Design the floor of a slide-in drone battery. It carries the cell, guides the pack and latches it.

Datum: the pack's underside, at its front edge; y rearward, z up.

- Cover above: an open-bottomed box, 30.4 x 77 mm, wall 1.1 mm, from z 1 to 16. It is welded on ultrasonically. A notch in its tail wall, 14.8 mm wide, is open up to z 2.9.
- Cell: 27 mm wide, y 9.7 to 61.7, with a board 19.6 mm wide and 2.3 mm deep on its front end. Its underside is at z 1.1.
- Charger board behind the cell: 20 mm wide, y 70 to 71.6, lower edge at z 3.
- XT30 power socket at the front, 10.2 mm wide, on the floor; the pack must lead it to its fixed plug.
- The pack slides on two rails in the body, inner faces 9.5 mm either side of the middle. The body's ceiling is at z 16.2 and its floor at z -1.7, 1.1 mm thick.
- A window in that floor, 9.6 mm wide, runs from y 61.6 to 65.1.
- The last 8 mm of the pack stay outside. A pinch there of no more than 5 N releases it.
- Upside down, it must not go in.
- 60,000 a year.

One ABS moulding can be floor, guide and spring. Two keels, 1.5 mm deep, run between the rails with 0.1 mm on each side, and their front ends are set in as a lead. Turned over, pack and keels are 17.5 mm high, too much for the space between rails and ceiling.

The latch is a tongue between the keels, 14 mm wide, 1.6 mm thick and 24 mm long, rooted in a braced cross rib. Its barb drops 0.9 mm into the window. I estimate a 4 N pinch to free it, to be tested. At 20 mm from the root that is 80 / 6.0 = 13 MPa, low enough for a part flexed at every battery change.

The floor is cut open above the tongue so that it can lift. A rib on the tongue stands behind the cell and screens it from anything pushed straight in at the tail. From below, the tongue itself covers the opening, which is 14.6 mm wide and leaves a gap of 0.3 mm on each side. Cut from keel to keel, 16.4 mm wide, it would leave 1.2 mm on each side under the last 8.7 mm of the cell, where a pin could pierce it. A pin pushed in aslant at the tail can pass the rib's ends and, rising under the charger board, get 4.8 mm above the floor behind the cell. The two stops there therefore begin 7.4 mm from the middle, 0.4 mm outside the rib's ends, and stand 6 mm high. Made like the front ones, which begin at 10.4 mm and are 4 mm high, they would let it through to the cell's rear end. Small stops locate the cell's ends, keyed cheeks hold the socket, and short ribs centre the cover. Flat on flat, the cover would weld unevenly, so a ridge 0.3 mm high, with a 90-degree crest, stands under the middle of its wall. It melts in the weld and lets the cover down onto the floor; the corners, the socket and the latch are left free of it.

The part in FreeCAD (millimetres):

```python
"""Battery lid. The case's floor, with two keels, and between them the latch: a tongue on a braced cross rib, whose barb drops into a window in the body's floor.
The brief's datum lies at y = -21, z = 16.8 here."""

import math
import FreeCAD as App
import Part
from FreeCAD import Vector

WALL = 1.1
DRAFT = 1.0
PACK = (-15.2, 15.2, -21, 56, 2)
PACK_Z = 16.8
PACK_WALL = 1
KEEL, KEEL_Z = (8.2, 9.4), 15.3  # they run between the rails and lead the socket to its plug; upside down, they stop the pack at the mouth
GRIP_RIBS, GRIP_RIB = (50, 52, 54), (1, 0.6)  # y, on the tail's top and under the latch; width and height
CELL = (27, -11.3, 40.7, 17.9, 12.5)  # width, y from and to, underside, thickness; it may swell by 1.3, and has 0.5 at each side
CELL_GUARD, CELL_PLAY = (9.8, 2.3), 0.6  # half width and depth of its protection board; room at its ends
CHARGER = (10, 49, 50.6)  # half width, y from and to
LATCH_W, LATCH_T, LATCH_Y = 14, 1.6, (32, 44, PACK[3])  # root, catching face, tip
LATCH_BRACE, LATCH_RIBS = 22, (-6, -2, 2, 6)  # y of a second cross rib; x of the ribs that tie the root to it
LATCH_BARB = (9, 1.1)
LATCH_GUARD, LATCH_GUARD_TOP = CHARGER[1] - 0.5, 21  # back face and top of a rib on the tongue, which screens the cell from the slot over it
XT30 = (10.2, 5.2, 5)
XT30_GRIPS = (-6.8, 2.5)


def tan(angle):
    return math.tan(math.radians(angle))


def ring(corners):
    """A closed wire through (point, radius) corners."""
    spots, runs, edges = [p for p, _ in corners], [], []
    for k, (at, radius) in enumerate(corners):
        if not radius:
            runs.append((at,))
            continue
        back = (spots[k - 1] - at).normalize()
        on = (spots[(k + 1) % len(spots)] - at).normalize()
        half = back.getAngle(on) / 2
        reach, rise = radius / math.tan(half), radius / math.sin(half) - radius
        runs.append((at + back * reach, at + (back + on).normalize() * rise, at + on * reach))
    for run, after in zip(runs, runs[1:] + runs[:1]):
        if len(run) > 1:
            edges.append(Part.Arc(*run).toShape())
        edges.append(Part.LineSegment(run[-1], after[0]).toShape())
    return Part.Wire(edges)


def inset(plan, by):
    """An anticlockwise plan of (x, y, corner radius), moved inward."""
    moved = []
    for k, (x, y, radius) in enumerate(plan):
        here = Vector(x, y, 0)
        before, after = plan[k - 1], plan[(k + 1) % len(plan)]
        a = (here - Vector(before[0], before[1], 0)).normalize()
        b = (Vector(after[0], after[1], 0) - here).normalize()
        there = here + Vector(-a.y - b.y, a.x + b.x, 0) * (by / (1 + a.dot(b)))
        moved.append((there.x, there.y, radius and max(radius - by, 0.2)))
    return moved


def oblong(x0, x1, y0, y1, radius=0):
    return [(x0, y0, radius), (x1, y0, radius), (x1, y1, radius), (x0, y1, radius)]


def prism(plan, z0, z1, draft=DRAFT):
    """The plan, true at z0, drawn to z1 and narrowing by the draft."""
    levels = (plan, z0), (inset(plan, abs(z1 - z0) * tan(draft)), z1)
    return Part.makeLoft([ring([(Vector(x, y, z), r) for x, y, r in level]) for level, z in levels], True, True)


def slab(x0, x1, y0, y1, z0, z1):
    return Part.makeBox(x1 - x0, y1 - y0, z1 - z0, Vector(x0, y0, z0))


def pair(*solids):
    """The solids of the right side, and their mirror images."""
    return [*solids, *(s.mirror(Vector(0, 0, 0), Vector(1, 0, 0)) for s in solids)]


def xt30_grips(y, play=0):
    """The grooves in an XT30's sides, about its middle line, or with play the keys that stand in them."""
    return pair(slab(XT30[0] / 2 - 0.55 + play, XT30[0] / 2 + 0.5, y - 0.6 + play, y + 0.6 - play, -XT30[1] / 2 - 0.2, 0.4 if play else XT30[1]))


def grip_ribs(half, z, way):
    """Across the pack's tail, standing up (1) or down (-1) from the height z."""
    wide, high = GRIP_RIB
    return [prism(oblong(-half, half, y - wide * 0.7, y + wide * 0.7, 0.6), z - way * 0.2, z + way * high, 15) for y in GRIP_RIBS]


PLUG_AT = Vector(0, PACK[2], PACK_Z + PACK_WALL + XT30[1] / 2)

(root, catch, tip), (wide, high), top = LATCH_Y, LATCH_BARB, PACK_Z + PACK_WALL
lid = prism(oblong(*PACK), top, PACK_Z)
lid = lid.cut(slab(-LATCH_W / 2 - 0.3, LATCH_W / 2 + 0.3, root, tip + 1, KEEL_Z, top))  # too narrow beside the tongue for a pin
keel = [(KEEL[0] - 0.8, PACK[2] + 1, 0), (KEEL[1] - 0.8, PACK[2] + 1, 0), (KEEL[1], PACK[2] + 6, 0), (KEEL[1], tip - 0.5, 0), (KEEL[0], tip - 0.5, 0), (KEEL[0], PACK[2] + 6, 0)]
lid = lid.multiFuse([*pair(prism(keel, PACK_Z + 0.5, KEEL_Z)), slab(-KEEL[0] - 0.5, KEEL[0] + 0.5, root - LATCH_T, root, KEEL_Z, PACK_Z + 0.5)]).removeSplitter()
braces = [oblong(x - WALL / 2, x + WALL / 2, LATCH_BRACE, root - 1) for x in LATCH_RIBS]
lid = lid.multiFuse([prism(rib, PACK_Z + 0.5, KEEL_Z) for rib in (*braces, oblong(-KEEL[0] - 0.5, KEEL[0] + 0.5, LATCH_BRACE - WALL, LATCH_BRACE + 0.1))]).removeSplitter()
lid = lid.multiFuse([prism(oblong(-LATCH_W / 2, LATCH_W / 2, root - 1, tip), KEEL_Z + LATCH_T, KEEL_Z), *grip_ribs(LATCH_W / 2 - 0.5, KEEL_Z, -1)]).removeSplitter()
lid = lid.fuse(prism(oblong(-LATCH_W / 2, LATCH_W / 2, LATCH_GUARD - WALL, LATCH_GUARD), KEEL_Z + LATCH_T, LATCH_GUARD_TOP, 0.6)).removeSplitter()
barb = [(catch - 3, KEEL_Z), (catch - 0.5, KEEL_Z - high), (catch, KEEL_Z - high), (catch, KEEL_Z + 0.5), (catch - 3, KEEL_Z + 0.5)]
outline = Part.makePolygon([Vector(-wide / 2, y, z) for y, z in barb + barb[:1]])
lid = lid.fuse(Part.Face(outline).extrude(Vector(wide, 0, 0))).removeSplitter()
# Cheeks with keys for the socket, stops clear of the cell's ends, and short ribs that locate the case; the rear stops also bar a pin's way past the latch's rib
lid = lid.multiFuse(pair(prism(oblong(XT30[0] / 2 + 0.1, XT30[0] / 2 + 1.1, PACK[2] + 1.2, PACK[2] + 3.9), top + 3, top - 0.5, -0.6))).removeSplitter()
lid = lid.multiFuse([key.translated(PLUG_AT) for key in xt30_grips(XT30_GRIPS[1], 0.05)]).removeSplitter()
stops, inner = (CELL[1] - CELL_PLAY - PACK_WALL, CELL[2] + CELL_PLAY), PACK[1] - WALL - 0.1
lid = lid.multiFuse(pair(*(prism(oblong(x, inner - 1.1, y, y + PACK_WALL), top + rise, top - 0.5, -0.6)
                           for x, y, rise in ((CELL_GUARD[0] + 0.6, stops[0], 4), (LATCH_W / 2 + 0.4, stops[1], 6))))).removeSplitter()
lid = lid.multiFuse(pair(*(prism(oblong(inner - PACK_WALL, inner, y, y + 3.5), top - 0.5, top + 1.2) for y in (stops[0] - 4.8, stops[1] + 2.2)))).removeSplitter()
# The ridge that melts in the weld, under the middle of the cover's wall
middle = PACK[1] - WALL / 2
ridges = [oblong(middle - 0.42, middle + 0.42, PACK[2] + 2, PACK[3] - 2),
          *(oblong(8, PACK[1] - 2, y - 0.42, y + 0.42) for y in (PACK[2] + WALL / 2, PACK[3] - WALL / 2))]
lid = lid.multiFuse(pair(*(prism(ridge, top - 0.1, top + 0.3, 45) for ridge in ridges))).removeSplitter()

result = lid
Part.show(result)
```
